Users screw their chucks and fixtures to this part, the top of a positioning stage. It carries 98 N, mostly near the middle.

Datum: centre of the underside, x along travel, in mm.
- Carriage below: 115 square. It offers four corner pads only, beyond x ±47.5 and y ±48.5, with M4 threads 8 deep at (±53, ±53).
- Between the pads a fixed dust cover passes 0.8 below the underside. A user's screw must never reach it.
- User's threads: M6 on a 25 grid, five along x by three along y, plus (0, ±50); M4 at the corners of 25 and 75 squares.
- Height available above the pads: 9.

Room air, wiped with isopropyl alcohol. Build rate: 300 a year.

All user threads have to be blind, because the cover runs just underneath. At 9 mm thick the plate takes M6 threads 6 deep, one diameter, in flat-bottomed holes 7.6 deep, and 1.4 mm of metal stays below. A 5 mm end mill finishes these holes, because the 1.5 mm point of an ordinary drill would break through.

It spans 106 mm between the pads' screws. A central 98 N gives 98 x 106 / 4 = 2,600 N·mm. Across the row of five M6 holes, counted as cut right through, that is 2.3 MPa. As a plain strip it sags about 5 µm, and perhaps twice that because only the corners carry it. The cover stays clear.

I mill it from 6061-T6 and anodise it for wear and cleaning. The outline is 115 mm square, matching the carriage, with 4.5 mm corners. The M4 fixing screws sit in counterbores 5.5 deep, so their heads lie 1.5 mm below the surface and a chuck can cover them. The threads have chamfered mouths, so no burr lifts a fixture.

The model, in build123d:

```python
"""Table."""

from collections import namedtuple
from build123d import *

WIDTH = 115
GRID = 25
TABLE_T, TABLE_R, TABLE_SCREW, TABLE_EDGE = 9, 4.5, 53, 0.4
UP = (0, 0, 1)
BELOW = (Align.CENTER, Align.CENTER, Align.MAX)


def both(value):
    return [-value, value]


def row(count, pitch, middle=0):
    return [middle + (i - (count - 1) / 2) * pitch for i in range(count)]


def grid(xs, ys, z):
    return [(x, y, z) for y in ys for x in xs]


Holes = namedtuple("Holes", "at d depth tap bore sink out", defaults=(None, None, 0, UP))
TABLE_M6 = Holes(grid(row(5, GRID), row(3, GRID), TABLE_T) + grid([0], both(2 * GRID), TABLE_T), 5, 7.6, tap=(6, 6), sink=6.2)
TABLE_M4 = Holes([p for a in (GRID / 2, 1.5 * GRID) for p in grid(both(a), both(a), TABLE_T)], 3.3, 7.2, tap=(4, 6), sink=4.2)
TABLE_HOLES = Holes(grid(both(TABLE_SCREW), both(TABLE_SCREW), TABLE_T), 4.5, TABLE_T, bore=(7.5, 5.5))


def drill(*patterns):
    """Cuts hole patterns in the part that is being built."""
    for holes in patterns:
        with Locations(*[Plane(at, z_dir=holes.out).location for at in holes.at]):
            for d, depth in filter(None, [(holes.d, holes.depth), holes.tap, holes.bore]):
                Cylinder(d / 2, depth, align=BELOW, mode=Mode.SUBTRACT)
            if holes.sink:
                Cone(0, holes.sink / 2, holes.sink / 2, align=BELOW, mode=Mode.SUBTRACT)


with BuildPart() as table:
    with BuildSketch():
        RectangleRounded(WIDTH, WIDTH, TABLE_R)
    extrude(amount=TABLE_T)
    chamfer(table.faces().filter_by(Axis.Z).edges(), TABLE_EDGE)
    drill(TABLE_M6, TABLE_M4, TABLE_HOLES)

result = table.part
```
